For a small servo's gear train, 100,000 a year. Datum: the gear's lower face, z = 0.

- Axis: a fixed 1.5 mm steel pin held in a post. The post is 7 mm across up to z 1.4 and 3.8 mm from there to z 4.4, where the gear rests.
- Input: nylon pinion, 10 teeth, module 0.3, 20 deg, shifted +0.35 module, z -0.3 to 2, axis 8.4 mm away. Reduction 4.6.
- Output: nylon wheel, 28 teeth, module 0.45, 25 deg, shifted -0.08 module, z 6.9 to 9.5, on that same second axis.
- Between them on that axis, a 6.3 mm pinion turns from z 2 to 6.9 and must not be touched.
- A fixed face stands at z 9.65.
- 49 mN m at stall, about 570 rpm running; greased, damp, up to 50 °C.

The post stands where the middle of the gear would normally be, so I make the gear a hollow drum that drops over it. The drum's bore is at least 7.5 mm, 0.25 mm clear of the post all round. Its 1.1 mm roof rests on the post's top.

Outside, the drum is 9.4 mm, which leaves about 0.5 mm to the neighbouring 6.3 mm pinion. At its foot is the 46-tooth wheel, 1.7 mm thick, so it passes 0.3 mm under that same pinion.

The upper pinion has nine teeth of module 0.45. It carries 49 / 2.025 = 24 N, which is why its teeth are coarser than the wheel's. They run 4 mm up from the drum and cover the mating face fully.

Acetal suits both nylon mates and takes up little water, so the fine wheel keeps its size. The 1.53 mm bore is 5.1 mm long and steadies the gear above the hollow. It is moulded with three gates in sunken wells.

The part in build123d (millimetres):

```python
"""Second gear."""

from collections import namedtuple
from math import acos, cos, degrees, pi, radians, sin, tan
from build123d import *

WALL = 1.1
LEAD_IN = 0.3
PIN_CENTRES = 8.4
Stage = namedtuple("Stage", "module pinion wheel angle shift addendum thinning backlash centres")
STAGE_2 = Stage(0.3, 10, 46, 20, 0.35, 0.95, 0.05, 0.1, PIN_CENTRES)  # tooth roots at stall on 6 V: 35 MPa in the nylon pinion, 39 in the acetal wheel
STAGE_3 = Stage(0.45, 9, 28, 25, 0.25, 0.9, 0.03, 0.14, PIN_CENTRES)  # 50 MPa in the acetal pinion, 43 in the nylon wheel
PIN_LEAD_IN = 0.2
GEAR_BORE_D = 1.53
GATE_WELL_D, GATE_WELL_H = 1.5, 0.3  # a well round each pin gate keeps its pip below the face
SECOND_GATE_R = 5.1
SECOND_Z, SECOND_FACE, DRUM_D, DRUM_BORE_D, DRUM_H = 1.8, 1.7, 9.4, 7.5, 5.5
TRAIN_TOP = 11.3
TOWER_TOP = SECOND_Z + DRUM_H - WALL


def level(z):
    return Plane.XY.offset(z)


def polar(radius, angle):
    return radius * cos(radians(angle)), radius * sin(radians(angle))


def round_form(*corners):
    """A body of revolution about z through (diameter, z) corners, closed on the axis."""
    with BuildPart() as form:
        with BuildSketch(Plane.XZ):
            with BuildLine():
                Polyline((0, corners[0][1]), *[(d / 2, z) for d, z in corners], (0, corners[-1][1]), close=True)
            make_face()
        revolve(axis=Axis.Z)
    return form.part


def seat(d, mouth, floor, lead_in=LEAD_IN):
    """A round hole from its chamfered mouth to its floor, to be subtracted."""
    way = 1 if floor > mouth else -1
    return round_form((d + 2 * lead_in, mouth), (d, mouth + way * lead_in), (d, floor))


def involute(angle):
    return tan(angle) - angle


def gear_plan(stage, teeth, shift, addendum, thinning, tooth_at):
    """Involute spur teeth with round roots; one tooth points at the given angle."""
    alpha, pitch = radians(stage.angle), stage.module * teeth / 2
    base, tip, root = pitch * cos(alpha), pitch + stage.module * (addendum + shift), pitch - stage.module * (1.25 - shift)
    foot = root + 0.25 * stage.module
    start = max(base, foot)

    def half(r):
        return degrees((pi / 2 + 2 * shift * tan(alpha) - thinning) / teeth + involute(alpha) - involute(acos(min(base / r, 1))))

    flank, step = (start, (start + tip) / 2, tip), 360 / teeth
    with BuildLine() as tooth:
        for side in (-1, 1):
            ThreePointArc(*[polar(r, side * half(r)) for r in flank])
            if start > foot:
                Line(polar(foot, side * half(start)), polar(start, side * half(start)))
        Line(polar(tip, -half(tip)), polar(tip, half(tip)))
        ThreePointArc(polar(foot, half(start)), polar(root, step / 2), polar(foot, step - half(start)))
    with BuildSketch() as plan:
        make_face([edge.rotate(Axis.Z, tooth_at + k * step) for k in range(teeth) for edge in tooth.edges()])
    return plan.sketch


def pinion_plan(stage, toward):
    return gear_plan(stage, stage.pinion, stage.shift, stage.addendum, stage.thinning, toward)


def wheel_plan(stage, toward):
    """The wheel takes the shift that the centre distance leaves over."""
    alpha, teeth = radians(stage.angle), stage.pinion + stage.wheel
    working = acos(stage.module * teeth / 2 * cos(alpha) / stage.centres)
    both = teeth * (involute(working) - involute(alpha)) / (2 * tan(alpha))
    return gear_plan(stage, stage.wheel, both - stage.shift, 1, stage.backlash - stage.thinning, toward + 180 / stage.wheel)


def gate_wells(radius, face, way):
    """Three wells in a ring, sunk from the face at that height; to be subtracted."""
    with BuildPart() as wells:
        with PolarLocations(radius, 3):
            add(round_form((GATE_WELL_D, face), (GATE_WELL_D - GATE_WELL_H, face + way * GATE_WELL_H)))
    return wells.part


def pin_bore(z0, z1):
    """A gear's running bore, chamfered where the pin enters from below."""
    return seat(GEAR_BORE_D, z0, z1, PIN_LEAD_IN)


height, hollow = TRAIN_TOP - SECOND_Z, TOWER_TOP - SECOND_Z
with BuildPart() as gear:
    extrude(wheel_plan(STAGE_2, 180), SECOND_FACE)
    add(round_form((DRUM_D + 0.1, SECOND_FACE), (DRUM_D, DRUM_H - LEAD_IN), (DRUM_D - 2 * LEAD_IN, DRUM_H)))  # the drum covers the pin's post
    extrude(level(DRUM_H) * pinion_plan(STAGE_3, 180), height - DRUM_H)
    add(round_form((DRUM_BORE_D + 0.1, 0), (DRUM_BORE_D, hollow - LEAD_IN), (DRUM_BORE_D - 2 * LEAD_IN, hollow)), mode=Mode.SUBTRACT)
    add(pin_bore(hollow, height), mode=Mode.SUBTRACT)
    add(gate_wells(SECOND_GATE_R, 0, 1), mode=Mode.SUBTRACT)

result = gear.part
```
